- The axle of the rotating half of a drone's propeller motor. It turns with the bell and hangs the aircraft from the propeller.
- Datum: the lower face of the lower bearing, upward positive.
- Two 6002 bearings (15 mm bore) at 0 to 9 and 26 to 35 mm, with a spacer between their inner rings. The inner ring's face ends at 20.4 mm diameter; the outer ring must not be touched.
- The bell's boss has a 12 mm bore and sits from 35 to 51 mm. An M6 screw and washer hold it from above.
- Below the datum there is 6.5 mm of room once the motor is on its mount.
- Up to 340 N of lift and 3,300 rpm. Drive torque goes from bell to propeller and bypasses this part.
- The top screw must be tightened with the bell in place, when nothing else on the shaft can be gripped. This is done on the bench, before the motor goes on its mount, while its underside is open.
- Wet, corrosive surroundings; 6,000 a year.

Lift pulls the shaft up through its bearings, so it needs a head below: 20 mm across and 3 mm thick, bearing on the lower inner ring only.

Above it a 15.01 mm journal takes both bearings, and a 12 mm end takes the bell. The journal stops 0.5 mm below the upper bearing's top, and the shaft's end 0.5 mm below the boss. The screw therefore clamps bell, rings and spacer against the head instead of bottoming on the shaft.

Lift adds only 340 N / 85 mm² = 4 MPa to the screw's preload round the thread. That allows stainless 303, which turns freely and resists the spray. Both seats and the thread are cut in one chucking, so they run true to each other.

The head has a broached 6 mm hexagon, 6 mm deep, for a key that holds the shaft while the top screw is tightened. A drilled pilot 3 mm deeper gives the broach's chips somewhere to go.

The model, in FreeCAD:

```python
"""Motor shaft. Z points up; the brief's datum, the lower face of the lower bearing, lies at Z = 36."""

import math

import FreeCAD as App
import Part
from FreeCAD import Vector

PITCH = {3: 0.5, 4: 0.7, 5: 0.8, 6: 1}
SHAFT_D = 15
BEARING_W = 9
BEARING_Z = (36, 62)
PILOT_H = 3
BELL_TOP = 84
BELL_BORE = 12
SHAFT_HEX, SHAFT_HEX_DEPTH = 6, 6  # a key in its head holds the shaft while its screw is turned
BEARING_TOP = BEARING_Z[1] + BEARING_W


def spun(profile):
    """A profile (radius, z) revolved about Z."""
    points = [Vector(r, 0, z) for r, z in profile]
    face = Part.Face(Part.makePolygon([*points, points[0]]))
    return face.revolve(Vector(0, 0, 0), Vector(0, 0, 1), 360)


def seat(at, out):
    """The place of a screw whose head bears at a point and looks along out."""
    return App.Placement(Vector(*at), App.Rotation(Vector(0, 0, 1), Vector(*out)))


def drilled(place, d, depth, tap=0):
    """A blind hole under a seat, with its drill point; a tapped length stands at the major diameter."""
    core = d - PITCH[d] if tap else d
    steps = [(core / 2, -tap), (d / 2, -tap), (d / 2, 0.5)] if tap else [(d / 2, 0.5)]
    hole = spun([(0, -depth - 0.3 * core), (core / 2, -depth), *steps, (0, 0.5)])
    return hole.transformed(place.toMatrix())


JOURNAL_D = SHAFT_D + 0.01
PILOT_TOP = BELL_TOP + PILOT_H
SHAFT_TOP, SHAFT_STEP, SHAFT_TAP = PILOT_TOP - 0.5, BEARING_TOP - 0.5, 14  # both stand back: the screw clamps bell, inner rings and spacer against the head
SHAFT_PROFILE = [(10, BEARING_Z[0] - 3), (10, BEARING_Z[0]), (JOURNAL_D / 2, BEARING_Z[0]), (JOURNAL_D / 2, SHAFT_STEP - 0.6), (SHAFT_D / 2 - 0.6, SHAFT_STEP),
                 (BELL_BORE / 2 - 0.01, SHAFT_STEP), (BELL_BORE / 2 - 0.01, SHAFT_TOP - 0.6), (BELL_BORE / 2 - 0.6, SHAFT_TOP)]
SHAFT_HEAD, HEX_FLATS, HEX_PILOT, HEX_PILOT_DEPTH = SHAFT_PROFILE[0][1], SHAFT_HEX + 0.08, SHAFT_HEX + 0.1, SHAFT_HEX_DEPTH + 3

shaft = spun([(0, SHAFT_HEAD), *SHAFT_PROFILE, (0, SHAFT_TOP)])
shaft = shaft.cut(drilled(seat((0, 0, SHAFT_TOP), (0, 0, 1)), 6, SHAFT_TAP + 3, SHAFT_TAP))
shaft = shaft.cut(drilled(seat((0, 0, SHAFT_HEAD), (0, 0, -1)), HEX_PILOT, HEX_PILOT_DEPTH))

hex_r = HEX_FLATS / 2 / math.cos(math.pi / 6)
corners = [Vector(hex_r * math.cos(i * math.pi / 3), hex_r * math.sin(i * math.pi / 3), SHAFT_HEAD) for i in range(6)]
socket = Part.Face(Part.makePolygon([*corners, corners[0]])).extrude(Vector(0, 0, SHAFT_HEX_DEPTH))
shaft = shaft.cut(socket).removeSplitter()

result = shaft
Part.show(result)
```
